A patient's foot rests against an upright plate that tilts about the ankle. This piece joins the plate to the two ankle pivots, one on each side of the foot. The datum is the ankle axis at mid-width.
- Pivot stubs: a 13.8 mm spigot on the axis at each side, with a flange 36 mm across whose inner face is 120.2 mm from the middle. The stubs are welded in.
- Footplate: 3 mm steel, 104 mm wide, welded on with its back 79 mm behind the axis.
- The heel and its boot need the space between the pivots and the plate.
- Friction at the pivots holds up to about 26 N m by estimate, shared by both sides, when the patient pushes with the toes.
- Volume: 300 a year. Nurses handle it, so no sharp corners.

One strip of 3 mm sheet can run from pivot to pivot round the heel, so the yoke is a laser-cut blank with both arms rolled forward. There are no corner welds, and the 24 mm inner radius leaves no sharp bend near the hand.

The arms' outer faces are 240.4 mm apart to meet the flanges. The back's front face lies 79 mm behind the axis, where the footplate sits on a flat 186 mm wide.

The strip is 51 mm high, from 24 below the axis to 27 above. Each arm tapers to an eye of 18 mm radius that matches the flange, with a 14 mm hole for the spigot.

Toe pressure twists the back between plate and arm. Half of 26 N m gives 3 × 13,000 / (51 × 3²) = 85 MPa in shear, which S355 bears with room for rough handling.

The part in FreeCAD (millimetres):

```python
"""Yoke."""

from math import acos, atan2, cos, hypot, sin

import FreeCAD as App
import Part
from FreeCAD import Vector

NEAR, FAR = -1, 1
SIDES = (NEAR, FAR)
PLATE = 3
RAIL_Y = 140
HEAD_W = 22
STUB_FLANGE_D = 36
STUB_FLANGE = 8
STUB_SPIGOT_D = 14
FRICTION_SET = 0.8
YOKE_BACK, YOKE_R, YOKE_EDGES = 79, 24, (-24, 27)  # behind, under and over the ankle axis


def tapered_eye(radius, length, low, high):
    """An eye about the origin whose tangent flanks run to low and high at x = -length."""
    touch = lambda z, s: atan2(z, -length) - s * acos(radius / hypot(z, length))
    a, b = [Vector(radius * cos(t), 0, radius * sin(t)) for t in (touch(high, 1), touch(low, -1))]
    flanks = Part.makePolygon([a, Vector(-length, 0, high), Vector(-length, 0, low), b])
    nose = Part.Arc(b, Vector(radius, 0, 0), a).toShape()
    return Part.Face(Part.Wire(flanks.Edges + [nose]))


YOKE_Y = RAIL_Y - HEAD_W / 2 - FRICTION_SET - STUB_FLANGE  # its outside
YOKE_ARM = YOKE_BACK - YOKE_R
YOKE_HALF = YOKE_Y - PLATE - YOKE_R


def back_flank(radius):
    """One side of the back's sheet: a bend, a straight and a bend."""
    z = YOKE_EDGES[0]
    c = radius * cos(atan2(1, 1))
    start = Vector(-YOKE_ARM, YOKE_HALF + radius, z)
    upper = Vector(-YOKE_ARM - radius, YOKE_HALF, z)
    lower = Vector(-YOKE_ARM - radius, -YOKE_HALF, z)
    end = Vector(-YOKE_ARM, -YOKE_HALF - radius, z)
    edges = [
        Part.Arc(start, Vector(-YOKE_ARM - c, YOKE_HALF + c, z), upper).toShape(),
        Part.makeLine(upper, lower),
        Part.Arc(lower, Vector(-YOKE_ARM - c, -YOKE_HALF - c, z), end).toShape(),
    ]
    return edges, start, end


outer, outer_start, outer_end = back_flank(YOKE_R + PLATE)
inner, inner_start, inner_end = back_flank(YOKE_R)
section = outer + [Part.makeLine(outer_end, inner_end)] + inner[::-1] + [Part.makeLine(inner_start, outer_start)]
back = Part.Face(Part.Wire(section)).extrude(Vector(0, 0, YOKE_EDGES[1] - YOKE_EDGES[0]))

eye = tapered_eye(STUB_FLANGE_D / 2, YOKE_ARM, *YOKE_EDGES)
arms = [eye.translated(Vector(0, s * YOKE_Y, 0)).extrude(Vector(0, -s * PLATE, 0)) for s in SIDES]
spigots = Part.makeCylinder(STUB_SPIGOT_D / 2, 2 * YOKE_Y + 2, Vector(0, -YOKE_Y - 1, 0), Vector(0, 1, 0))

result = back.multiFuse(arms).cut(spigots).removeSplitter()
Part.show(result)
```
